The slewing ring of a 12 t excavator stands on a round neck, 830 mm outside with a 19 mm wall, on top of a hollow base. Four of these parts carry the neck's load on down through the base.

Datum: the slewing axis, with angles from the base's cross axis.
- Top and bottom plates: inner faces 291.9 mm apart.
- Each part is centred 37° from the cross axis, one in each quarter.
- A 16 mm rib meets it from outside at 42.5°.
- Valve banks 410 mm wide must slide out between the parts along the base, and a module 200 mm wide across it.
- The ring's overturning moment is 213 kN m in any direction, which puts up to 275 kN on one part, up or down.

Load should run straight down, so the part continues the neck: the same 415 mm outer radius and the same 19 mm wall, as a piece of S355 plate, cut and rolled. A full ring would carry more, but would shut the valves in.

The arc is what I can choose. At the inner radius of 396, a bank of 410 needs the edge below 58.8°, and the module needs it above 14.6°. An arc of 38° runs from 18° to 56°, which leaves about 16 mm beside the banks and 22 beside the module.

The section is then 269 × 19 = 5,120 mm², and 275 kN gives 54 MPa. The height is the full 291.9 between the plates, so both edges can be welded. The rib lands well inside the arc and steadies it.

The model, in FreeCAD:

```python
"""Ring support. Four of these carry the ring's neck on down to the bottom plate; valve banks and hoses pass between them.

z is the slewing axis, upward from the bottom plate's inner face. The arc's middle lies on the x axis here, not at its 37° from the base's cross axis.
"""

import FreeCAD as App
import Part
from FreeCAD import Vector

T19 = 19.05
BASE_HIGH = 330
WALL_HIGH = BASE_HIGH - 2 * T19
NECK = 830
SUPPORT_ARC = 38

support = Part.makeCylinder(NECK / 2, WALL_HIGH, Vector(0, 0, 0), Vector(0, 0, 1), SUPPORT_ARC)
support = support.cut(Part.makeCylinder(NECK / 2 - T19, WALL_HIGH))
support = support.rotated(Vector(0, 0, 0), Vector(0, 0, 1), -SUPPORT_ARC / 2)

result = support
Part.show(result)
```
